Background: the electronics of a spraying drone sit in a bay at its nose, under a moulded cover. The bay needs a bottom. Origin at the craft's centre, nose toward -y, heights from the frame's underside.

- It is held under a cross beam, y = -276 to -306, by M5 screws at x = ±201 (y = -285 and -297) and x = ±70 (y = -291).
- From y = -338 the cover's edge rises 9° toward the nose. In plan it is 550 mm wide to y = -392, then narrows to 400 mm at y = -534. A soft foam seal lies under it, 9 mm wide and squeezed from 6 to 4 mm.
- Corner blocks must stay clear: behind y = -332 keep within x = ±214 at the beam, widening to ±250.
- On the slope, measured along it from y = -338, M4 screws: two ribs at x = ±165, 19 and 120 mm; cover at x = ±130, 179 mm; a 170 g camera at x = 0, 93 and 117 mm.
- Leads and pump wires pass down through two 20 mm grommets at x = ±48, 30 mm.
- Washed from below; the electronics in the bay are sealed or varnished. 300 a year.

The floor has to be flat under the beam, flat under the seal and free of seams that wash water could get through. One sheet with a single 9° bend does this. I use 5052-H32, which bends well and resists the wet, laser-cut and anodised.

The camera pulls with only a few newtons. The seal pushes harder: soft foam gives some 0.2 N per mm of edge at full squeeze, which would bend the sheet down by over 4 mm where it stands 111 mm outside a rib. So there the seal keeps less than half of its 2 mm squeeze, and stops splashes but not a jet. That misses the brief's 4 mm. The floor still needs two more M4 screws a side, into blocks cemented inside the cover: at x = ±255, 35 mm and at x = ±221, 116 mm along the slope. They stand 88 mm apart and some 20 mm inside the edge, and between them a strip of the sheet 40 mm wide sags only about 0.2 mm under the seal. Then 1.5 mm is enough, with the two ribs to hold the middle of the slope flat. It is also the panel thickness that common 20 mm grommets fit.

The edge runs about 1 mm outside the cover all round, so the whole seal has metal under it. The front corners are rounded with the cover. At the back the sheet is notched on both sides to leave the corner blocks free. So the bay isn't tight: each notch leaves a gap up to 20 mm wide in front of its block, and the grommets are open round their leads. Wash water can get in, so nothing unsealed or unvarnished may sit in the bay; the water runs down the slope and out at the notches.

Holes for M5 screws are 5.5 mm and for M4 screws 4.5 mm, which gives the play that a bent sheet needs to line up with beam, ribs and cover at once. The edges are broken on a router, since hands and leads pass over them.

CAD program (build123d, mm):

```python
"""Front floor. z = 0 is the ground; the frame's underside, from which the brief counts heights, lies at z = 608."""

import math
from build123d import *

ARM_Z = 648  # arm axes over the ground
CORNERS = {"front left": (1, -1), "rear left": (1, 1), "rear right": (-1, 1), "front right": (-1, -1)}
SIDES = (1, -1)
CLEAR = {3: 3.4, 4: 4.5, 5: 5.5, 6: 6.6, 8: 8.5}
SHEET = 1.5
BEND_R = 3
FRAME_H = 80
FRAME_TOP, FRAME_BOTTOM = ARM_Z + FRAME_H / 2, ARM_Z - FRAME_H / 2
CROSS_Y = 291
CROSS_W = 30
CROSS_END = 214
CROSS_IN, CROSS_OUT = CROSS_Y - CROSS_W / 2, CROSS_Y + CROSS_W / 2
CROSS_SCREWS, CROSS_BOLT_X = [(CROSS_END - 13, CROSS_Y - 6), (CROSS_END - 13, CROSS_Y + 6)], 70
CROSS_HOLES = [*CROSS_SCREWS, (CROSS_BOLT_X, CROSS_Y)]
NOSE_Y = -534
NOSE_HALF = 275
NOSE_BEVEL = (200, -392)
FLOOR_KNEE = -338
FLOOR_RISE = 9
FRONT_RIB = (165, -345)
RIB_L = 125
RIB_END = 12
RIB_SCREWS = (RIB_END, RIB_L - RIB_END)
NOSE_SCREW = (130, -179)
GROMMET_D = 20
FLOOR_GROMMETS = [(48, -30), (-48, -30)]
CAMERA_AT = (-452, 562)
X = Vector(1, 0, 0)
Z = Vector(0, 0, 1)
CUT = Mode.SUBTRACT


def sin(degrees):
    return math.sin(math.radians(degrees))


def cos(degrees):
    return math.cos(math.radians(degrees))


def tan(degrees):
    return math.tan(math.radians(degrees))


SLOPE = Plane((0, FLOOR_KNEE, FRAME_BOTTOM), x_dir=X, z_dir=(0, sin(FLOOR_RISE), cos(FLOOR_RISE)))  # top of the front floor
FRONT_RIB_FOOT = (FRONT_RIB[1] - FLOOR_KNEE) / cos(FLOOR_RISE)
BRACKET_Y = (CAMERA_AT[0] - FLOOR_KNEE) * cos(FLOOR_RISE) - (CAMERA_AT[1] - FRAME_BOTTOM) * sin(FLOOR_RISE)


def both(points):
    """Plan points with their mirror images across x = 0."""
    return [(s * p[0], *p[1:]) for p in points for s in SIDES]


def ahead(points):
    """Plan points mirrored to the nose."""
    return [(x, -y) for x, y in points]


def four(x, y, centre=(0, 0)):
    return [(centre[0] + sx * x, centre[1] + sy * y) for sx, sy in CORNERS.values()]


def closed(half):
    """A whole outline from its right half."""
    return half + [(-x, y) for x, y in half[::-1]]


def outline(points, radius=0, plane=Plane.XY, inset=0):
    """A polygon, moved in by inset; radius: one for all corners, or one a corner."""
    if sum(a[0] * b[1] - a[1] * b[0] for a, b in zip(points, points[1:] + points[:1])) < 0:
        points, radius = points[::-1], radius[::-1] if isinstance(radius, list) else radius
    corners, rounds = [Vector(p) for p in points], []
    for k, here in enumerate(corners):
        into, onward = (here - corners[k - 1]).normalized(), (corners[(k + 1) % len(corners)] - here).normalized()
        r = radius[k] if isinstance(radius, list) else radius
        rounds.append((here + Z.cross(into + onward) * (inset / (1 + into.dot(onward))), r and r - inset * math.copysign(1, into.cross(onward).Z)))
    with BuildSketch() as sketch:
        Polygon(*[p for p, _ in rounds], align=None)
        for p, r in rounds:
            if r > 0:
                fillet(sketch.vertices().sort_by_distance(p)[0], r)
    return sketch.sketch.moved(plane.location)


def strip(points, thickness, plane):
    """Section of bent sheet, from the corners of its middle line."""
    with BuildSketch() as sketch:
        with BuildLine() as middle:
            FilletPolyline(*points, radius=BEND_R + thickness / 2)
        start = middle.wire() @ 0
        across = Z.cross(middle.wire() % 0) * thickness / 2
        sweep(Edge.make_line(start - across, start + across), middle.wire())
    return sketch.sketch.moved(plane.location)


def rod(at, way, d, length, mode=Mode.ADD):
    add(Solid.make_cylinder(d / 2, length, Plane(at, z_dir=way)), mode=mode)


def bore(at, way, d, depth):
    rod(at, way, d, depth, CUT)


def holes(points, d, plane=Plane.XY, reach=200):
    for p in points:
        bore(plane.from_local_coords((p[0], p[1], -reach)), plane.z_dir, d, 2 * reach)


def nose_floor_plan(back):
    """The nose's outline on the sloping floor."""
    def on(y):
        return (y - FLOOR_KNEE) / cos(FLOOR_RISE)
    return closed([(NOSE_HALF + 1, back), (NOSE_HALF + 1, on(NOSE_BEVEL[1])), (NOSE_BEVEL[0] + 0.5, on(NOSE_Y))])


def floor_line():
    rise = (FLOOR_KNEE - NOSE_Y + 10) * tan(FLOOR_RISE)
    knee = FLOOR_KNEE - SHEET / 2 * tan(FLOOR_RISE / 2)
    return [(-CROSS_IN, FRAME_BOTTOM - SHEET / 2), (knee, FRAME_BOTTOM - SHEET / 2), (knee + NOSE_Y - FLOOR_KNEE - 10, FRAME_BOTTOM - SHEET / 2 + rise)]


with BuildPart() as floor:
    extrude(strip(floor_line(), SHEET, Plane.YZ), NOSE_HALF + 1, both=True)
    for s in SIDES:
        extrude(outline([(s * CROSS_END, -CROSS_IN), (s * CROSS_END, -CROSS_OUT), (s * (NOSE_HALF - 25), FLOOR_KNEE + 6), (s * (NOSE_HALF + 2), FLOOR_KNEE + 6), (s * (NOSE_HALF + 2), -CROSS_IN)]), FRAME_TOP, mode=CUT)
    beyond = outline(four(2 * NOSE_HALF, NOSE_HALF, (0, -NOSE_HALF - 6)), plane=SLOPE) - outline(nose_floor_plan(0), [0, 50, 42, 42, 50, 0], SLOPE)
    extrude(beyond, 10, both=True, mode=CUT)
    holes(both(ahead(CROSS_HOLES)), CLEAR[5], Plane.XY.offset(FRAME_BOTTOM))
    holes(FLOOR_GROMMETS, GROMMET_D, SLOPE)
    holes([(0, BRACKET_Y + s * 12) for s in SIDES] + both([NOSE_SCREW]) + both([(FRONT_RIB[0], FRONT_RIB_FOOT - u) for u in RIB_SCREWS]), CLEAR[4], SLOPE)

result = floor.part
```
